Guests see this hand holding a rack of food, but steel does the holding. Design the hand round it.

Datum: the wrist plane, on the axis of a level 25 mm square tube that runs from 5 to 95 mm ahead. A 20 mm round tube joins it from behind. At the wrist, the forearm's cover is 52 wide and reaches 19 above and 23 below the axis. It is 2.6 mm thick, leans 3.5 degrees about the tube's axis (this is the left hand, and the cover's top leans toward the figure's middle), and its two halves close round whatever you offer them.

At 47 and 81 ahead, 12 mm round spacers rise out of the square tube to a steel pad. The pad's underside is 20 above the axis, and it runs on to 147 ahead. M6 screws with 10.5 mm heads come up from below at the same places. Soup will land here, and it is wiped many times a day. 150 a year.

No food load reaches the hand, so looks and cleaning decide it. I print it in PA12 and sand and paint it. A mould with a core this deep would not pay for 150.

The hand slides on from the front. Its pocket is 25.4 mm square, for the 25 mm tube. A 10 mm spigot at the back fits inside the forearm with 0.18 mm for glue, and the palm twists over the first 40 mm from the forearm's lean to level. It reaches 157 mm ahead of the wrist and is closed all round but for the holes of spacers and screws.

Its top stays 19.5 mm above the axis, half a millimetre under the pad, so the rack never rests on plastic. Left open, that gap would fail on cleaning: soup creeps in under the 20 mm wide pad, and no cloth can follow it. So I close it with a bead of food-grade, neutral-curing silicone, laid under the pad's sides and front end just before the rack is lowered, and across the forearm 20 mm behind the wrist. Ending at the wrist, it would leave a slit of about 1 mm behind it; 20 mm farther back the forearm has fallen about 3 mm clear of the pad, and a cloth can be drawn through. The bead is 2 mm thick beside the spacers, where it flattens to 6 mm and stops short of them, 3 mm at the fingertips and the wrist, where the gap opens to about 2 mm, and 5 mm at its rear end. The screws are tightened while it is wet, so that the pad still bears on the spacers, and what squeezes out is smoothed off. Grooves 2.2 mm deep part the fingers, on the underside only. Two 12.3 mm holes on top fit closely round the spacers and can be sealed. Below, 13 mm holes let the screw heads through to the steel. They leave a ring 1.25 mm wide round each head, which no cloth cleans either, so the same silicone fills it, and the key's socket in the head, once the screws are tight. Whoever takes the rack off must cut all this silicone, and lay it afresh afterward. The palm and fingers are hollowed, and the loose powder leaves through the wrist.

The model, in build123d:

```python
"""Left hand. The square tube's axis is x = z = 0 and ahead is -y; the wrist plane is y = -255, and +x is the hand's outer side."""

import math
from bisect import bisect
from functools import cache
from itertools import accumulate
from build123d import *

LEFT = 1
RIGHT = -1
SIDES = (LEFT, RIGHT)
ARM = [(22, 1223, 26, 1223, 2, 2, 2, 2), (10, 1222, 38, 1222, 13, 12, 2, 2), (-6, 1215, 54, 1215, 28, 26, 2.1, 2.1), (-20, 1198, 68, 1198, 40, 37, 2.2, 2.3),
       (-28, 1170, 76, 1170, 44, 40, 2.3, 2.6), (-26, 1120, 75, 1120, 42, 37, 2.3, 2.5), (-22, 1050, 72, 1050, 39, 34, 2.3, 2.3),
       (-17, 980, 70, 975, 37, 34, 2.3, 2.3), (-15, 942, 70, 905, 39, 35, 2.3, 2.3), (-19, 924, 62, 848, 41, 34, 2.4, 2.4),
       (-29, 915, 25, 821, 40, 33, 2.5, 2.5), (-46, 914, -25, 824, 38, 33, 2.5, 2.5), (-84, 923, -89, 845, 35, 32, 2.3, 2.3),
       (-143, 942, -148, 876, 30, 29, 2.2, 2.2), (-202, 962, -204, 908, 27, 27, 2.3, 2.3), (-235, 971, -235, 924, 26, 26, 2.6, 2.6),
       (-255, 973, -255, 931, 26, 26, 2.7, 2.7), (-272, 973, -272, 935, 26, 26, 2.7, 2.7)]
HAND = [(-255, 25.4, 19, 23, 2.7), (-275, 26, 19.5, 17.5, 3.6), (-297, 27, 19.5, 15.2, 5), (-325, 27, 19.5, 15.2, 5), (-352, 26, 19.5, 15, 5), (-376, 25, 19.5, 7, 4),
        (-397, 24, 19, 1.5, 4), (-407, 21, 17.5, -1.5, 3), (-411, 14, 14.5, -4.5, 2.4), (-412, 4, 11, -8, 2)]
FINGER_W, FINGER_ROOT, FINGER_GROOVE = 12.5, -354, 2.2
HAND_SPIGOT, HAND_ROOM, FINGER_ROOM = 10, (44, 22, 7), (38, 14, 5, 9.5, -392)  # rooms: width, height, corner; the fingers' also its middle and end
ARM_WALL = 2.6
SEAM = 0.08  # half the glue line between two halves
STRIP_GLUE = 0.18
DRAFT = 0.6  # how far a formed half leans in next to its parting
SHOULDER, ARM_LEAN, ARM_TOE = Vector(196, 24, 1170), 3.5, 5.5  # elbows lean out, hands toe in
WRIST_Y = HAND[0][0]
UPPER_Z = 982
RACK_T = 2
PAD, PALM, PALM_Y, PALM_GAP = (20, 220, 6), 25, (-260, -350), 7.5  # PALM_GAP: between palm tube and pad
PALM_BOLTS = (-302, -336)
PALM_ACCESS = 13  # silicone fills the ring that it leaves round each screw's head
PALM_SPACER_HOLE = 12.3
COLUMN_WALL = 2
BOX_R = 4
TUBE_D = 20
SUB, KEEP = Mode.SUBTRACT, Mode.INTERSECT
UPRIGHT = Plane.XZ


def block(x0, x1, y0, y1, z0, z1, mode=Mode.ADD):
    """A box between two corners."""
    with Locations(((x0 + x1) / 2, (y0 + y1) / 2, (z0 + z1) / 2)):
        return Box(abs(x1 - x0), abs(y1 - y0), abs(z1 - z0), mode=mode)


def holes(d, places, depth=12, mode=SUB):
    """Holes along the z of each place, reaching depth to both sides of it."""
    with Locations(*places):
        Cylinder(d / 2, 2 * depth, mode=mode)


def prism(outline, plane, start, end, mode=Mode.ADD):
    """Extrudes a sketch laid on a plane, from start to end along its normal."""
    extrude(plane.offset(start) * outline, end - start, dir=plane.z_dir, mode=mode)


def rounded(width, height, radius, at=(0, 0)):
    with BuildSketch(mode=Mode.PRIVATE) as outline:
        with Locations(at):
            RectangleRounded(width, height, radius)
    return outline.sketch


def eased(rows, step, sizes=6):
    """Rows at even steps on smooth curves through the given ones; the first columns are sizes."""
    gaps = [math.dist(a[:sizes], b[:sizes]) / math.sqrt(2) for a, b in zip(rows, rows[1:])]
    rates = [[(v - u) / h for u, v in zip(a, b)] for a, b, h in zip(rows, rows[1:], gaps)]
    slopes = [rates[0], *([2 * p * q / (p + q) if p * q > 0 else 0 for p, q in zip(a, b)] for a, b in zip(rates, rates[1:])), rates[-1]]
    run, out = [0, *accumulate(gaps)], []
    count = round(run[-1] / step)
    for i in range(count + 1):
        k = min(bisect(run, i * run[-1] / count), len(gaps)) - 1
        h, t = gaps[k], (i * run[-1] / count - run[k]) / gaps[k]
        out.append([(1 + 2 * t) * (1 - t) ** 2 * a + t * (1 - t) ** 2 * h * p + t * t * (3 - 2 * t) * b + t * t * (t - 1) * h * q
                    for a, b, p, q in zip(rows[k], rows[k + 1], slopes[k], slopes[k + 1])])
    return [out[0], *([(u + 4 * v + w) / 6 for u, v, w in zip(a, b, c)] for a, b, c in zip(out, out[1:], out[2:])), out[-1]]


def spot(row, side, turn, at, lean=0):
    """The point of a row's half section, turn radians from its crest; lean gives draft next to the parting."""
    u0, v0, u1, v1 = row[:4]
    high, power = row[4 + (side < 0)], row[6 + (side < 0)]
    reach = (abs(math.sin(turn)) ** power + abs(math.cos(turn)) ** power) ** (-1 / power)
    across, up = reach * math.sin(turn), reach * math.cos(turn) * high
    across *= 1 - lean * (1 - math.exp(-up / 15)) / max(math.hypot(u1 - u0, v1 - v0) / 2, 20)
    return at.origin + at.x_dir * ((u0 + u1 + across * (u1 - u0)) / 2) + at.y_dir * ((v0 + v1 + across * (v1 - v0)) / 2) + at.z_dir * (side * up)


def grown(points, by):
    """A net moved outward along its normals (inward if by is negative); its first and last rows stay flat."""
    last, wide, out = len(points) - 1, len(points[0]) - 1, []
    normal = lambda i, j: (points[i][min(j + 1, wide)] - points[i][max(j - 1, 0)]).cross(points[min(i + 1, last)][j] - points[max(i - 1, 0)][j]).normalized()
    middle = points[last // 2]
    by *= math.copysign(1, normal(last // 2, wide // 2).dot(middle[wide // 2] - (middle[0] + middle[-1]) / 2))
    for i, row in enumerate(points):
        moves = [normal(i, j) * by for j in range(wide + 1)]
        if i in (0, last):
            axis = (row[-1] - row[0]).cross(row[wide // 2] - row[0]).normalized()
            moves = [m - axis * (m - moves[wide // 2]).dot(axis) for m in moves]
        out.append([p + m for p, m in zip(row, moves)])
    return out


def ringed(rings, ruled=False):
    """The solid through closed rings of points."""
    return Solid.make_loft([Wire([Edge.make_spline(r, periodic=True, parameters=list(range(len(r) + 1)))]) for r in rings], ruled)


ARM_ROWS = eased(ARM, 9)


def hand_body():
    """A flat left hand, with a groove between each two fingers; toward the wrist it twists to the forearm's lean."""
    def point(row, turn):
        y, half, over, under, power = row
        reach = (abs(math.sin(turn)) ** power + abs(math.cos(turn)) ** power) ** (-1 / power)
        x, z = half * reach * math.sin(turn), (over - under + (over + under) * reach * math.cos(turn)) / 2
        fade = min(max((FINGER_ROOT - y) / 20, 0), 1) * min(max((over - 6 - z) / 14, 0), 1) * (abs(x) < 1.5 * FINGER_W)
        twist = ARM_LEAN * max(1 - (WRIST_Y - y) / 40, 0) ** 2
        return (Rot(0, -twist, 0) * Pos(x, y, z + FINGER_GROOVE * fade * math.cos(math.pi * x / FINGER_W) ** 2)).position
    return ringed([[point(row, math.pi * k / 32) for k in range(64)] for row in eased(HAND, 5, 4)])


def wrist_body(by):
    """The end of the left forearm as one solid."""
    ring = lambda row: [spot(row, side, side * math.pi * (k / 24 - 0.5), Plane.YZ, DRAFT) for side in SIDES for k in range(24)]
    return ringed(grown([ring(r) for r in ARM_ROWS if r[0] < WRIST_Y + 4 * HAND_SPIGOT], by))


def arm_place(side):
    return Pos(side * SHOULDER.X, SHOULDER.Y, SHOULDER.Z) * Rot(0, 0, -side * ARM_TOE) * Rot(0, -side * ARM_LEAN, 0) * Pos(0, -SHOULDER.Y, -SHOULDER.Z)


PALM_Z = UPPER_Z - RACK_T - PAD[2] - PALM_GAP - PALM / 2
PALM_DROP = (PALM - TUBE_D) / 2 - COLUMN_WALL  # the palm tube hangs on the arm tube's end
TUBE_END_Z = SHOULDER.Z - (SHOULDER.Z - PALM_Z - PALM_DROP) / math.cos(math.radians(ARM_LEAN))


def hand_place(side):
    """Level, on the axis of the palm tube."""
    return Pos((arm_place(side) * Pos(0, 0, TUBE_END_Z)).position) * Rot(0, 0, -side * ARM_TOE) * Pos(0, 0, -PALM_DROP)


@cache
def make_left_hand():
    """Closed all round: it slides over the palm tube, and the forearm's halves are bonded round its spigot. The palm spacers are sealed into its top, and a bead of silicone closes the gap under the pad."""
    with BuildPart(mode=Mode.PRIVATE) as spigot:
        block(-50, 50, WRIST_Y - 2, WRIST_Y + HAND_SPIGOT, 900, 1000)
        add(wrist_body(-ARM_WALL - STRIP_GLUE), mode=KEEP)
    with BuildPart() as hand:
        add(hand_body())
        block(-50, 50, WRIST_Y - SEAM, -500, -50, 50, KEEP)
        add(hand_place(LEFT).inverse() * arm_place(LEFT) * spigot.part)
        prism(rounded(PALM + 0.4, PALM + 0.4, BOX_R), UPRIGHT, 0, 1 - PALM_Y[1], SUB)
        prism(rounded(*HAND_ROOM), UPRIGHT, 8 - WRIST_Y, -PALM_Y[1] - 8, SUB)
        prism(rounded(*FINGER_ROOM[:3], (0, FINGER_ROOM[3])), UPRIGHT, -PALM_Y[1] - 14, -FINGER_ROOM[4], SUB)
        holes(PALM_SPACER_HOLE, PALM_HOLES, PALM / 2)
        holes(PALM_ACCESS, [p * Pos(0, 0, -PALM) for p in PALM_HOLES], PALM / 2)
    return hand.part


PALM_HOLES = [Pos(0, y, PALM / 2) for y in PALM_BOLTS]

result = make_left_hand()
```
